Please design the back, top and bottom of an IP55 electrical box, 600 wide, 400 high, 200 deep; 2,000 a year. Separate 1.5 mm end walls are welded on. Datum: x from mid-width, z from the underside, y back from the door's face.

The door's inner face is at y 1.5. Its foam gasket, 6 thick and 10 wide, is centred 22 in from top and bottom and wants 30% squeeze. The end walls have a rim for the lock cams and hinges, its front at y 22, which must run on along top and bottom.

Through the back:
- a plug moulding 36 x 203 centred at (-192, 220), with 9.5 bosses at x -212.5
- M6 press studs at x -170 and 150, z 35 and 365; x -238 and -146, z 140, 260 and 300; x 224 and 248, z 358
- 16 mm spigots at (-265, 86.3), (-265, 285), (-265, 352.7), (150, 86.3).

A lifting handle takes M5 screws through the top at x ±50, y 124, and through a 3 mm steel plate, 130 x 40, that backs the sheet inside. It carries 250 N.

Three sides in one sheet leave no seam along the upper and lower rear edges, so only the end walls need sealing welds. I use 1.52 mm DC01, laser-cut and folded, then powder coated after welding. All six bends share an inside radius of 1.52 mm, so the brake keeps one tool.

At top and bottom the sheet turns 22 mm inward at y 22, then forward again as a lip. That carries the end walls' rim on round the corners, and makes a gutter outside the gasket. The lip ends at y 5.72, which leaves 4.2 mm to the door for 6 mm of foam: 30% squeeze. The rim's corners are mitred to meet the rims of the end walls; the lip is cut square, and the end walls' lips butt against it.

The back has a window of 48 x 206 centred at x -196, 4 mm left of the plug, because the bosses lie on that side. It clears them by 2.7 mm. Stud holes are 6 mm, spigot holes 16.3 and handle holes 5.5.

The model, in FreeCAD:

```python
"""Shell. Back, top and bottom in one sheet, with the gutter and sealing lip."""

import FreeCAD as App
import Part
from FreeCAD import Vector

T = 1.52
BEND = 2 * T
CLEAR_5 = 5.5
W, H, D, RIM_Y = 600, 400, 200, 22
RIM = 22
SEAL_T = 6
SQUEEZE = 0.3
LIP_Y = T + SEAL_T * (1 - SQUEEZE)
MITRE = [(BEND, BEND), (RIM - BEND, RIM - BEND)]
BOW_SPAN = 100
BOW_Y = 124
PAN_W = 308
TRUNK_Z = 220
TRUNK_H = 240
BAR_PITCH = 40
*JAWS_Z, EARTH_Z = [TRUNK_Z + BAR_PITCH * i for i in range(-2, 3)]
JAW_X = -192
SHROUD_STUD = 46
OUTLET_X = JAW_X - 4
OUTLET_W = 48
OUTLET_H = 206
HOOK_X, HOOK_W, HOOK_HOLES = 270, 36, (-22, -46)
BUSH_D = 25.4
SPIGOT_D = 16
CLAMP_X = -265
TRUNK_PLAY = 1
CLAMP_SPAN, CLAMP_Z = TRUNK_H + BUSH_D + TRUNK_PLAY, TRUNK_Z - TRUNK_PLAY / 2
CLAMPS_Z = (CLAMP_Z + CLAMP_SPAN / 2, CLAMP_Z - CLAMP_SPAN / 2)
HEEL_X = 150
SPIGOTS = [(CLAMP_X, z) for z in (*CLAMPS_Z, EARTH_Z - 15)] + [(HEEL_X, CLAMPS_Z[1])]  # both bushes, guide pin, heel pin
PAN_STUDS = [(x, H / 2 + s * (PAN_W / 2 + 11)) for x in (-170, 150) for s in (-1, 1)]
SHROUD_STUDS = [(JAW_X + s * SHROUD_STUD, z) for z in (JAWS_Z[0], JAWS_Z[-1], EARTH_Z) for s in (-1, 1)]
HOOK_STUDS = [(HOOK_X + x, TRUNK_Z + (TRUNK_H + HOOK_W) / 2) for x in HOOK_HOLES]


def section(points, t, radius=None):
    """A bent sheet's section, from the corners of its middle line and its inside radius."""
    r = (radius or t) + t / 2
    points = [Vector(0, y, z) for y, z in points]
    along = [(b - a).normalize() for a, b in zip(points, points[1:])]
    across = [Vector(1, 0, 0).cross(u) for u in along]
    sides, starts, ends = [], [], []
    for side in (-t / 2, t / 2):
        edges = []
        last = points[0] + across[0] * side
        starts.append(last)
        for i, corner in enumerate(points[1:-1]):
            u, v = along[i], along[i + 1]
            centre = corner + (v - u) * r
            p1 = corner - u * r + across[i] * side
            p2 = corner + v * r + across[i + 1] * side
            middle = centre + (corner - centre).normalize() * (p1 - centre).Length
            edges.append(Part.makeLine(last, p1))
            edges.append(Part.Arc(p1, middle, p2).toShape())
            last = p2
        end = points[-1] + across[-1] * side
        edges.append(Part.makeLine(last, end))
        ends.append(end)
        sides.append(edges)
    outline = sides[0] + [Part.makeLine(*ends)] + sides[1][::-1] + [Part.makeLine(*starts)]
    return Part.Face(Part.Wire(outline))


lower = [(LIP_Y, RIM - T / 2), (RIM_Y + T / 2, RIM - T / 2), (RIM_Y + T / 2, T / 2), (D - T / 2, T / 2)]
profile = section(lower + [(y, H - z) for y, z in reversed(lower)], T)
profile.translate(Vector(T - W / 2, 0, 0))
shell = profile.extrude(Vector(W - 2 * T, 0, 0))

# Ends of the rim, mitred, and of the lip, cut square
notch = [(0, -T), (BEND, -T), *MITRE]
notch += [(a, H - b) for a, b in reversed(notch)]
corners = [Vector(W / 2 - a, 0, z) for a, z in notch]
mitre = Part.Face(Part.makePolygon(corners + corners[:1])).extrude(Vector(0, RIM_Y + BEND, 0))
cuts = [mitre, mitre.mirror(Vector(0, 0, 0), Vector(1, 0, 0))]

# Openings in the back
outlet = Part.makeBox(OUTLET_W, 3 * T, OUTLET_H, Vector(OUTLET_X - OUTLET_W / 2, D - 2 * T, TRUNK_Z - OUTLET_H / 2))
cuts.append(outlet.makeFillet(3, [e for e in outlet.Edges if e.BoundBox.YLength > T]))
for d, places in (6, PAN_STUDS + SHROUD_STUDS + HOOK_STUDS), (SPIGOT_D + 0.3, SPIGOTS):
    for x, z in places:
        cuts.append(Part.makeCylinder(d / 2, 3 * T, Vector(x, D - 2 * T, z), Vector(0, 1, 0)))

# Bow holes in the top
for x in (-BOW_SPAN / 2, BOW_SPAN / 2):
    cuts.append(Part.makeCylinder(CLEAR_5 / 2, 3 * T, Vector(x, BOW_Y, H - 2 * T)))

result = shell.cut(cuts)
Part.show(result)
```
